Cable guards on top of a lift column need a carrier that reaches out beyond the column's cap at front and rear. Measure from the cap's upper left edge, inward and along from the column's axis (rear positive). The cap is 14 mm thick and runs from −92 to 92. It has M4 threads at mid-thickness in its left side at −55, −25 and 25, and in its top 11 inward at 74 and 86. The front guard is held by an M3 screw 25 inward at −101; the rear guard by two, 23 inward at 228 and 256. A gearbox plate, flush with the cap's left side, covers its top from −51 to 51. Guards and leads load each end with up to 15 N when the vehicle brakes. Make 40 a year.

A light load far from its support suits folded sheet: 2 mm DC01, laser-cut, bent twice and powder-coated.

An upright wall runs along the cap's left side, outside the gearbox plate, from −141 to 276. Between −69 and 61 it drops 14 mm as a skirt, which takes three M4 screws. Two flanges bend inward on the cap's level and carry the guards, 60 mm wide in front and 38 at the rear. The rear one is also screwed to the cap's top.

The wall stands 20 mm high along the flanges. A flat strip 38 × 2 would sag about 3 mm under 15 N at 150 mm; the angle does not. Between −40 and 110 the wall rises to 98 mm.

Relief holes of 3 mm part skirt and flanges, so the bends do not tear. The sheet is too thin for M3 threads, so three 4.2 mm holes take clinch nuts. Edges are broken by 0.3 mm.

The model, in CadQuery:

```python
"""Chain bracket. Origin: the cap's upper left edge. Two flanges, bent in from the wall, carry the cable guards, which are lengths of energy chain; the rear one is screwed down on the cap."""

import math
import cadquery as cq


def polar(radius, angles):
    return [(radius * math.cos(math.radians(a)), radius * math.sin(math.radians(a))) for a in angles]


CLEARANCE = {3: 3.4, 4: 4.5, 5: 5.5, 6: 6.6, 8: 9.0}
DEBURR = 0.3  # on cut edges that a hand meets
CAP_W = 102
CAP_T = 14
SHEET_T, BEND_R = 2, 2
BRACKET_Y, BRACKET_TALL_Y, BRACKET_WALL, BRACKET_TALL = (-141, 276), (-40, 110), 20, 98
BRACKET_FLANGES = [(BRACKET_Y[0], -72, 60), (64, BRACKET_Y[1], 38)]  # from y, to y, width; the rear one runs on to the cap
BRACKET_SKIRT, BRACKET_SCREWS, BRACKET_CORNER, RELIEF = (-69, 61), (-55, -25, 25), 10, 3
BRACKET_TOP_SCREWS = [(-40, 74), (-40, 86)]
LINK_PITCH = 28
CHAIN_R = 28
CHAIN_BEND_Y = -101
REAR_CHAIN_Y = 214
REAR_LINKS = 2
CHAIN_KNEE = polar(CHAIN_R, (210, 270, 330))
CHAIN_TAIL_Y = CHAIN_BEND_Y + CHAIN_KNEE[0][1] + math.sqrt(LINK_PITCH**2 - (CHAIN_R + CHAIN_KNEE[0][0]) ** 2)
CHAIN_PINS = [(-CHAIN_R, CHAIN_TAIL_Y), *[(x, CHAIN_BEND_Y + y) for x, y in CHAIN_KNEE], (CHAIN_R, CHAIN_TAIL_Y)]
CHAIN_SCREWS = [((CHAIN_PINS[0][0] + CHAIN_PINS[1][0]) / 2, (CHAIN_PINS[0][1] + CHAIN_PINS[1][1]) / 2)]
CHAIN_SCREWS += [(-CHAIN_R, REAR_CHAIN_Y + LINK_PITCH * k) for k in (0.5, REAR_LINKS - 0.5)]
CLINCH_HOLE = 4.2

FRONT = "XZ"  # sketches in (x, z); it faces -y
SIDE = "YZ"  # sketches in (y, z); it faces +x


def bracket_wall():
    """The upright wall in (y, z), z from the cap's top, down to where the bends begin."""
    low, r = SHEET_T + BEND_R, BRACKET_CORNER
    (y0, y1), (t0, t1), (s0, s1) = BRACKET_Y, BRACKET_TALL_Y, BRACKET_SKIRT
    wall = (
        cq.Workplane(SIDE)
        .moveTo(y0, low)
        .lineTo(s0 - RELIEF, low)
        .threePointArc((s0 - RELIEF / 2, low + RELIEF / 2), (s0, low))
        .lineTo(s0, -CAP_T)
        .lineTo(s1, -CAP_T)
        .lineTo(s1, low)
        .threePointArc((s1 + RELIEF / 2, low + RELIEF / 2), (s1 + RELIEF, low))
        .lineTo(y1, low)
        .lineTo(y1, BRACKET_WALL)
        .lineTo(t1, BRACKET_WALL)
        .lineTo(t1, BRACKET_TALL)
        .lineTo(t0, BRACKET_TALL)
        .lineTo(t0, BRACKET_WALL)
        .lineTo(y0, BRACKET_WALL)
        .close()
        .extrude(-SHEET_T)
        .edges("|X")
        .filter(lambda e: round(e.Center().y, 3) in (t0, t1) or round(e.Center().z, 3) == -CAP_T)
        .fillet(r)
    )
    screws = (
        cq.Workplane(SIDE)
        .pushPoints([(y, -CAP_T / 2) for y in BRACKET_SCREWS])
        .circle(CLEARANCE[4] / 2)
        .extrude(-SHEET_T)
    )
    return wall.cut(screws)


def drilled(body, points, d):
    holes = cq.Workplane("XY").pushPoints([(x + CAP_W / 2, y) for x, y in points]).circle(d / 2).extrude(SHEET_T)
    return body.cut(holes)


low = SHEET_T + BEND_R
diagonal = math.sqrt(0.5)
bracket = bracket_wall()
for y0, y1, w in BRACKET_FLANGES:
    flange = (
        cq.Workplane(FRONT, origin=(0, y1, 0))
        .moveTo(-SHEET_T, low)
        .threePointArc((BEND_R - low * diagonal, low - low * diagonal), (BEND_R, 0))
        .lineTo(w, 0)
        .lineTo(w, SHEET_T)
        .lineTo(BEND_R, SHEET_T)
        .threePointArc((BEND_R - BEND_R * diagonal, low - BEND_R * diagonal), (0, low))
        .close()
        .extrude(y1 - y0)
        .edges("|Z and >X")
        .fillet(BRACKET_CORNER)
    )
    bracket = bracket.union(flange)

skins = [f for f in bracket.faces().vals() if 2 * f.Area() > SHEET_T * f.outerWire().Length()]  # wider than the sheet is thick
rims = [edge for face in skins for edge in face.outerWire().Edges()]
bracket = bracket.newObject([edge for edge in rims if sum(edge.isSame(other) for other in rims) == 1]).chamfer(DEBURR)
bracket = drilled(bracket, CHAIN_SCREWS, CLINCH_HOLE)
bracket = drilled(bracket, BRACKET_TOP_SCREWS, CLEARANCE[4])

result = bracket
```
